Three phases and the neutral leave a tap-off unit through cable lugs, and each needs a 100 A conductor from its isolating jaw to an M8 terminal. Measured along the lane from the jaw's centre, the terminal is at 38 mm, a pilot hole for a 3.5 mm screw at 18 mm, and a pair of pegs 15.3 mm apart at 8.5 mm the other way. The jaw's foot is 18 mm long and 15 mm wide, the terminal's nut sits flush in a trap 13.4 mm square, and its largest washer is 18 mm across; the narrowest lane is 23.5 mm wide. With 10,000 units a year that makes 40,000 conductors, loaded to at most 3.5 A/mm².

All four lanes have the same distances, so one straight bar serves phases and neutral alike. It is pierced and blanked from 3 mm copper strip and silver-plated together with its jaw.

- **Shank:** 15 mm wide, to match the jaw's foot and to fit between the pegs, which keep the bar from turning on its single screw.
- **Neck:** the 3.7 mm screw hole leaves 11.3 x 3 = 34 mm², or 2.9 A/mm² at 100 A.
- **Pad:** 21 mm square with an 8.4 mm hole. It carries the whole 18 mm washer, bridges the nut's trap with 3.8 mm of seat on each side, and still fits the 23.5 mm lane. Beside the hole, 12.6 x 3 = 38 mm² remain.
- **Jaw end:** the bar runs 2 mm past the foot, as a ledge for the weld.

CAD program (CadQuery, mm):

```python
"""Load bar, lying on Z = 0. The jaw's centre is at X = 12, Y = 0, and the terminal lies toward +X."""

import cadquery as cq

FUSE_X = -60
REACH = 72
LOAD_X = FUSE_X + REACH
TERMINAL_X = 50
BAR_T, BAR_W, BAR_HOLE, JAW_W, LUG_PAD, LUG_HOLE = 3, 15, 3.7, 18, 21, 8.4  # pads for M8 lugs
BAR_SCREW_X = 30
BLANK_R = 1.4

TAIL = JAW_W / 2 + 2
path = [(LOAD_X - TAIL, 0), (TERMINAL_X, 0)]
holes = [(BAR_SCREW_X, 0)]

pad = cq.Workplane("XY").pushPoints(path[-1:]).rect(LUG_PAD, LUG_PAD).extrude(BAR_T)

bar = (
    cq.Workplane("XY")
    .moveTo((path[0][0] + path[-1][0]) / 2, 0)
    .rect(path[-1][0] - path[0][0], BAR_W)
    .extrude(BAR_T)
    .union(pad)
    .edges("|Z")
    .fillet(BLANK_R)
    .faces(">Z")
    .workplane(origin=(0, 0, 0))
    .pushPoints(holes)
    .hole(BAR_HOLE)
    .faces(">Z")
    .workplane(origin=(0, 0, 0))
    .pushPoints(path[-1:])
    .hole(LUG_HOLE)
)

result = bar
```
